The front end of an 80 mm square servo motor bolts it to a machine and carries the front bearing and shaft seal. Measured back from the mounting face: the machine takes a 70 h7 pilot, 3 mm high, and four M6 screws on a 90 mm circle; a 32 x 5 seal sits from -2.5 to 2.5; a 47 x 14 bearing sits from 5 to 19, and a plate with three M3 screws (27 mm radius, at 15, 135 and 255 degrees) must clamp its ring; the housing starts at 8, with a 73 JS6 bore, an O-ring at its mouth, and M4 threads at (21.7, 35.6) and its quarter turns. Those M4 heads, 4 mm high, must stay below the mounting face. The bearing brings 564 N across and 180 N forward, and must centre within 0.02 mm in the housing. Coolant splashes it; 50,000 a year.

The shape has pockets on both sides and the number pays for a die, so I cast it in A380 and machine only the fits, their faces and the screw holes. The bearing seat and a 72.98 js6 spigot, 2.5 mm long, both face the motor, so one chucking can cut them true to each other. With a JS6 bore the spigot sits at most 0.02 mm off centre.

The bearing boss has a 3.25 mm wall and ends at 18.8, which leaves the ring 0.2 mm proud for the plate to clamp. Three lugs on the boss take M3 threads 7.5 mm deep. In front, a recess round the seal's hub leaves 2.5 mm of metal before the bearing's shoulder, and six ribs tie the hub to the rim.

The flange is 8 mm thick at its corners, with 7 mm holes for the M6 screws. Four notches, 5 mm deep, sink the M4 heads 1 mm below the face and leave 3 mm under them. The cast walls have 1.7 degrees of draft outside and mostly 4 inside.

CAD program (FreeCAD, mm):

```python
"""Front flange."""

import math
import FreeCAD as App
import Part
from FreeCAD import Vector

FRAME = 80
HOUSING_AT = 8
TIE_X, TIE_Y = 21.7, 35.6
TIE_SPOTS = [(TIE_X, TIE_Y), (-TIE_Y, TIE_X), (-TIE_X, -TIE_Y), (TIE_Y, -TIE_X)]
SHIELD_SPOTS = [(-x, y) for x, y in TIE_SPOTS]  # blind cored holes in the back face, without screws
NOTCH_W = 8.4
CLEAR = {2: 2.3, 2.5: 2.9, 3: 3.4, 4: 4.5}
PITCH = {2: 0.4, 2.5: 0.45, 3: 0.5, 4: 0.7, 6: 1}
STOCK = 0.6  # on cast faces that are machined
LEAD = 0.4  # lead-in chamfers
SPIGOT_L = 2.5
SPIGOT_PLAY = 0.02
SPIGOT_IN_R = 34
FLANGE_CORNER_R = 7
FLANGE_DRAFT = 1.7
PILOT_D, PILOT_H = 70, 3
BOLT_CIRCLE, BOLT_HOLE = 90, 7
RECESS_D, RECESS_FLOOR = 64, 2.5
HUB_D = 38.5
RIBS, RIB_W, RIB_TOP, RIB_BLEND = 6, 4.6, -2.4, 0.6
NOTCH_FLOOR = 5
INSIDE_DRAFT = 4
SEAL_D, SEAL_W, SEAL_AT = 32, 5, -2.5
THROAT_D = 30
FRONT_BEARING = (20, 47, 14, 28.6)  # 6204: bore, outside, width, inner ring
FRONT_BEARING_AT = 5
FRONT_RELIEF_D, RELIEF_DEEP = 41, 0.5
FRONT_BEARING_END = FRONT_BEARING_AT + FRONT_BEARING[2]
RING_PROUD = 0.2  # the outer ring stands out of its boss, so that the retainer clamps it
FRONT_BOSS_D, FRONT_BOSS_END = 53.5, FRONT_BEARING_END - RING_PROUD
RETAINER_SCREW_R, RETAINER_ANGLE = 27, 15  # the heads lie between the coils
RETAINER_LUG_D, RETAINER_TAP_DEEP = 6.5, 7.5
BACK_POCKET_FLOOR = 5.5
BACK_RIB_W = 2.5
CORE_HOLE_D, CORE_HOLE_DEEP = 5.4, 5  # keep the plate's wall even
FRONT_BORE = 73

ORIGIN, UP = Vector(0, 0, 0), Vector(0, 0, 1)


def tan(degrees):
    return math.tan(math.radians(degrees))


def polar(r, degrees):
    return r * math.cos(math.radians(degrees)), r * math.sin(math.radians(degrees))


def turned(points):
    """The solid turned from a (radius, z) outline."""
    outline = [Vector(r, 0, z) for r, z in points]
    solid = Part.Face(Part.makePolygon(outline + outline[:1])).revolve(ORIGIN, UP, 360)
    if solid.Volume < 0:
        solid.reverse()
    return solid


def drill_deep(thread, deep):
    return deep + 3 * PITCH[thread]


def tapped_hole(thread, deep):
    """A blind thread with its drilled end, from z = 0 downward."""
    core, end = (thread - PITCH[thread]) / 2, drill_deep(thread, deep)
    return turned([(0, 0), (thread / 2, 0), (thread / 2, -deep), (core, -deep), (core, -end), (0, -end - core * tan(20))])


def cored(d, z0, z1, draft):
    """A cored hole or a boss: d across at z0, narrowing toward z1."""
    return turned([(0, z0), (d / 2, z0), (d / 2 - abs(z1 - z0) * tan(draft), z1), (0, z1)])


def at_spots(shape, spots, z=0):
    return [shape.translated(Vector(x, y, z)) for x, y in spots]


def rounded(corners, r, z):
    """The outline at a distance r round the corners, which run counterclockwise."""
    edges = []
    count = len(corners)
    for k in range(count):
        a, b, c = [Vector(corners[(k + i) % count][0], corners[(k + i) % count][1], z) for i in range(3)]
        along, onward = (b - a).normalize(), (c - b).normalize()
        start = b + Vector(along.y, -along.x, 0) * r
        middle = b + (along - onward).normalize() * r
        end = b + Vector(onward.y, -onward.x, 0) * r
        edges.append(Part.LineSegment(a + Vector(along.y, -along.x, 0) * r, start).toShape())
        edges.append(Part.Arc(start, middle, end).toShape())
    return Part.Wire(edges)


def rib_ring(r0, r1, width, z0, z1, angle):
    """Ribs from r0 to r1, width across at z0 and widening toward z1."""
    sections = []
    for z in (z0, z1):
        grow = abs(z - z0) * tan(INSIDE_DRAFT)
        a, b, w = r0 - grow, r1 + grow, width / 2 + grow
        sections.append(Part.makePolygon([Vector(a, -w, z), Vector(b, -w, z), Vector(b, w, z), Vector(a, w, z), Vector(a, -w, z)]))
    rib = Part.makeLoft(sections, True, True)
    return [rib.rotated(ORIGIN, UP, angle + 360 / RIBS * k) for k in range(RIBS)]


def add_ribs(casting, ribs):
    """Join the ribs to the casting and blend them where they meet it."""
    joined = casting.multiFuse(ribs).removeSplitter()
    ribs = Part.makeCompound(ribs)
    seams = []
    for e in joined.Edges:
        if e.Length < 1e-6:
            continue
        middle = Part.Vertex(e.valueAt((e.FirstParameter + e.LastParameter) / 2))
        if middle.distToShape(ribs)[0] < 0.005 and middle.distToShape(casting)[0] < 0.005:
            seams.append(e)
    return joined.makeFillet(RIB_BLEND, seams)


def fillet_floor(casting, z):
    floor = [e for e in casting.Edges if e.Length > 1e-6 and isinstance(e.Curve, Part.Circle) and abs(e.CenterOfMass.z - z) < 0.01]
    return casting.makeFillet(1, floor)


def spigot(bore, z, way, play=SPIGOT_PLAY):
    """A spigot on the face at z, from its root to its end."""
    r = (bore - play) / 2
    return [(r, z), (r, z + way * (SPIGOT_L - LEAD)), (r - LEAD, z + way * SPIGOT_L)]


OUTSIDE_R = FRAME * 0.72  # beyond the corners
FLANGE_FRONT = [(PILOT_D / 2 - 0.5, -PILOT_H), (PILOT_D / 2, 0.5 - PILOT_H), (PILOT_D / 2, 0)]
FLANGE_SEAL_BORE = [(SEAL_D / 2 + 0.5, -PILOT_H), (SEAL_D / 2, 0.5 - PILOT_H), (SEAL_D / 2, SEAL_AT + SEAL_W), (THROAT_D / 2, SEAL_AT + SEAL_W)]
FLANGE_BEARING_BORE = [
    (FRONT_BEARING[1] / 2 + LEAD, FRONT_BOSS_END),
    (FRONT_BEARING[1] / 2, FRONT_BOSS_END - LEAD),
    (FRONT_BEARING[1] / 2, FRONT_BEARING_AT),
    (FRONT_RELIEF_D / 2, FRONT_BEARING_AT),
    (FRONT_RELIEF_D / 2, FRONT_BEARING_AT - RELIEF_DEEP),
    (THROAT_D / 2, FRONT_BEARING_AT - RELIEF_DEEP),
]
BOLT_SPOTS = [polar(BOLT_CIRCLE / 2, 45 + 90 * k) for k in range(4)]
RETAINER_SPOTS = [polar(RETAINER_SCREW_R, RETAINER_ANGLE + 120 * k) for k in range(3)]
FLANGE_WAIST = SEAL_AT + SEAL_W - STOCK  # where the two cores of its bore meet


def flange_casting():
    back, nose, tail = HOUSING_AT + STOCK, -PILOT_H - STOCK, FRONT_BOSS_END + STOCK
    lean = tan(INSIDE_DRAFT)
    c = FRAME / 2 - FLANGE_CORNER_R
    corners = [(-c, -c), (c, -c), (c, c), (-c, c)]
    plate = Part.makeLoft([
        rounded(corners, FLANGE_CORNER_R, back),
        rounded(corners, FLANGE_CORNER_R - (back + STOCK) * tan(FLANGE_DRAFT), -STOCK),
    ], True, True)
    casting = plate.fuse(cored(PILOT_D + 2 * STOCK + 0.4, 0, nose, INSIDE_DRAFT))
    casting = casting.fuse(cored(FRONT_BORE + 2 * STOCK + 0.4, HOUSING_AT, HOUSING_AT + SPIGOT_L + STOCK, INSIDE_DRAFT))

    # Front recess round the hub, with its ribs
    deep = RECESS_FLOOR - nose
    casting = casting.cut(turned([(HUB_D / 2, nose), (RECESS_D / 2, nose), (RECESS_D / 2 - deep * lean, RECESS_FLOOR), (HUB_D / 2 + deep * lean, RECESS_FLOOR)]))
    casting = fillet_floor(casting.removeSplitter(), RECESS_FLOOR)
    casting = add_ribs(casting, rib_ring(HUB_D / 2 - 0.75, RECESS_D / 2 + 0.75, RIB_W, RIB_TOP, RECESS_FLOOR + 0.5, 90))

    # Back pocket, bearing boss and ribs
    inner = SPIGOT_IN_R - 0.5
    casting = casting.cut(cored(2 * inner, HOUSING_AT + SPIGOT_L + STOCK, BACK_POCKET_FLOOR, INSIDE_DRAFT))
    casting = casting.fuse(cored(FRONT_BOSS_D + 2 * (tail - BACK_POCKET_FLOOR) * tan(2), BACK_POCKET_FLOOR, tail, 2))
    casting = fillet_floor(casting.removeSplitter(), BACK_POCKET_FLOOR)
    casting = add_ribs(casting, rib_ring(FRONT_BOSS_D / 2 - 0.75, inner + 0.75, BACK_RIB_W, HOUSING_AT + SPIGOT_L - 0.5, BACK_POCKET_FLOOR - 0.5, RETAINER_ANGLE + 180 / RIBS))
    lug = cored(RETAINER_LUG_D + 2 * (tail - BACK_POCKET_FLOOR) * tan(2), BACK_POCKET_FLOOR, tail, 2)
    casting = casting.multiFuse(at_spots(lug, RETAINER_SPOTS)).removeSplitter()

    # Cored bores
    casting = casting.cut(cored(SEAL_D - STOCK, nose, FLANGE_WAIST, INSIDE_DRAFT))
    casting = casting.cut(cored(THROAT_D - STOCK, FRONT_BEARING_AT + STOCK, FLANGE_WAIST, INSIDE_DRAFT))
    casting = casting.cut(cored(FRONT_BEARING[1] - STOCK, tail, FRONT_BEARING_AT + STOCK, 2.3))
    for hole in at_spots(cored(BOLT_HOLE - STOCK, back, -STOCK, 3.2), BOLT_SPOTS):
        casting = casting.cut(hole)
    for hole in at_spots(cored(CORE_HOLE_D, back, HOUSING_AT - CORE_HOLE_DEEP, INSIDE_DRAFT), SHIELD_SPOTS):
        casting = casting.cut(hole)

    # Notches for the screw heads
    ends = [(TIE_X, TIE_Y), (TIE_X, TIE_Y + NOTCH_W)]
    notch_r = (NOTCH_W - 0.6) / 2
    notch = Part.makeLoft([
        rounded(ends, notch_r, NOTCH_FLOOR),
        rounded(ends, notch_r + (NOTCH_FLOOR + STOCK) * lean, -STOCK),
    ], True, True)
    for turn in range(0, 360, 90):
        casting = casting.cut(notch.rotated(ORIGIN, UP, turn))
    return casting.removeSplitter()


nose, tail, rim = -PILOT_H - 1, FRONT_BOSS_END + 1, HOUSING_AT + SPIGOT_L
flange = flange_casting()
flange = flange.cut(turned([(0, nose), (0, -PILOT_H), *FLANGE_FRONT, (OUTSIDE_R, 0), (OUTSIDE_R, nose)]))
clear = RETAINER_SCREW_R + RETAINER_LUG_D / 2 + 1
flange = flange.cut(turned([(OUTSIDE_R, HOUSING_AT), *spigot(FRONT_BORE, HOUSING_AT, 1), (clear, rim), (clear, FRONT_BOSS_END), (0, FRONT_BOSS_END), (0, tail), (OUTSIDE_R, tail)]))
flange = flange.cut(turned([(0, -PILOT_H), *FLANGE_SEAL_BORE, *FLANGE_BEARING_BORE[::-1], (0, FRONT_BOSS_END)]))
for hole in at_spots(tapped_hole(3, RETAINER_TAP_DEEP), RETAINER_SPOTS, FRONT_BOSS_END):
    flange = flange.cut(hole)
for x, y in BOLT_SPOTS:
    flange = flange.cut(Part.makeCylinder(BOLT_HOLE / 2, HOUSING_AT + 2, Vector(x, y, -1)))
for x, y in TIE_SPOTS:
    flange = flange.cut(Part.makeCylinder(CLEAR[4] / 2, HOUSING_AT + 2, Vector(x, y, -1)))

result = flange.removeSplitter()
Part.show(result)
```
